A sideways-looking camera on a garden robot sits on a flat seat behind a body panel, and this part frames its view, holds its cover glass and clamps it down. Taking the seat as z 0 with x toward the nose, the camera has a 2 mm base plate with screw holes at x ±12, a body 14 mm square up to z 8, and a 10 mm lens barrel up to z 10.8; 2.9 × 13 mm screws come from behind the seat, which is about 3 mm thick. The glass is 13 mm round and 1 mm thick. The panel's inner face is 21.4 mm from the seat at the nearest, and its window runs from x −15 to 49, 17 mm down and 17 mm up; its upper edge falls to 9 mm at the nose end. It gets sun and spray; 120,000 a year.

The window reaches much further toward the nose than toward the tail, so the hood is a lopsided funnel. It opens from 14 mm square at the glass to about 66 × 37 mm at the mouth, and ends at z 21, just short of the panel.

A hole of 10.2 mm centres the hood on the lens barrel. The glass lies on a ledge at z 11, so it clears the lens by 0.2 mm.

Two bosses reach back to z 2 and press on the camera's base plate. The screws from behind pass seat and plate and bite into these bosses, so one pair of screws holds camera and hood together.

PC-ABS is tough and moulds thin walls cleanly. It must be a UV-stabilised grade, as sun reaches the funnel through the window and turns plain PC-ABS brittle. All faces open along z, so the mould needs no slides.

The model, in CadQuery:

```python
"""Camera hood. z runs outward from the camera's seat, x toward the nose."""

import math
import cadquery as cq

DRAFT = 1  # degrees
SMALL = dict(boss=6.5, pilot=2.3)
CAMERA_SCREWS = 12


def slope(degrees):
    return math.tan(math.radians(degrees))


def boss(d, root, tip, at=(0, 0), draft=DRAFT):
    """A drafted round, d across at its tip."""
    radii = (d / 2 + abs(tip - root) * slope(draft), d / 2)
    return cq.Solid.makeCone(*radii[:: 1 if tip > root else -1], abs(tip - root), cq.Vector(at[0], at[1], min(root, tip)))


def pilot(screw, mouth, floor, at):
    """The cored hole of a thread-forming screw."""
    return boss(screw["pilot"] - abs(floor - mouth) * slope(0.5), mouth, floor, at, 0.5)


def ring(x0, x1, y0, y1, z, r):
    return (
        cq.Sketch()
        .rect(x1 - x0, y1 - y0)
        .vertices()
        .fillet(r)
        .moved(cq.Location(cq.Vector((x0 + x1) / 2, (y0 + y1) / 2, z)))
    )


def ruled(*rings):
    return cq.Workplane("XY").placeSketch(*rings).loft(ruled=True)


part = ruled(ring(-9, 9, -9, 9, 9, 3), ring(-19, 55, -21, 21, 19, 5), ring(-19.2, 55.2, -21.2, 21.2, 21, 5.2))
for k in (1, -1):
    part = part.union(cq.Workplane(obj=boss(SMALL["boss"], 17, 2, (k * CAMERA_SCREWS, 0))))

part = part.cut(ruled(ring(-7, 7, -7, 7, 11, 2), ring(-17.2, 51, -19, 19, 21.5, 3)))
part = part.cut(cq.Workplane("XY", origin=(0, 0, 8)).circle(10.2 / 2).extrude(4))
for k in (1, -1):
    part = part.cut(cq.Workplane(obj=pilot(SMALL, 2, 10.5, (k * CAMERA_SCREWS, 0))))

result = part
```
